- The moving plate of a spring-applied motor brake: springs press it on a friction disc, and a coil pulls it off.
- Datum: the face of the coil's yoke, on the shaft's axis. The disc's face is 4.0 mm away; the plate must travel 0.2 mm between them.
- Yoke poles: 13 to 22 mm and 36 to 50 mm in diameter.
- Disc lining: 29 to 37 mm in diameter.
- Six springs, 4.5 mm wide, 20 N each, on a 21.5 mm radius at 0°, 60° and so on.
- Three fixed 5 mm pillars cross the gap on the same radius, at 30°, 150° and 270°. They must stop the plate turning under 0.8 N m.
- A 12 mm shaft turns through it; the housing's bore is 51 mm.
- Dry, warm motor interior. 3,000 a year.

The plate has to carry magnetic flux, so it is mild steel, S235. It is flat, so it is laser cut.

Its thickness sets the air gap: 4.0 - 0.2 = 3.8 mm. Sheet is not accurate enough for a 0.2 mm gap, so both faces are ground; zinc plating follows. The thickness also suits the flux. At 22 mm diameter the plate offers π × 22 × 3.8 = 263 mm², against 247 mm² of inner pole.

At 49.5 mm outside it covers nearly all of the outer pole and clears the housing by 0.75 mm. The 13.5 mm hole clears the shaft by the same amount.

Three notches, 5.3 mm wide and open at the rim, slide on the pillars. Each takes 0.8 / (3 × 0.0215) = 12 N. The springs press on plain plate between the notches.

The part in CadQuery (millimetres):

```python
"""Armature. z = 0 is its face on the friction disc; with the brake on, the yoke's face (the brief's datum) is at z = 4.0."""

import cadquery as cq

YOKE_BORE = 13
ARMATURE_T = 3.8
PLATE_D = 49.5
POST_D = 5
YOKE_BOLTS_R = 21.5


def armature_outline():
    """It covers both of the yoke's poles; three notches slide on the spacers and take the braking torque."""
    return (
        cq.Sketch()
        .circle(PLATE_D / 2)
        .circle(YOKE_BORE / 2 + 0.25, mode="s")
        .parray(YOKE_BOLTS_R + 3, 30, 360, 3)
        .slot(6, POST_D + 0.3, mode="s")
        .reset()
    )


armature = cq.Workplane("XY").placeSketch(armature_outline()).extrude(ARMATURE_T)

result = armature
```
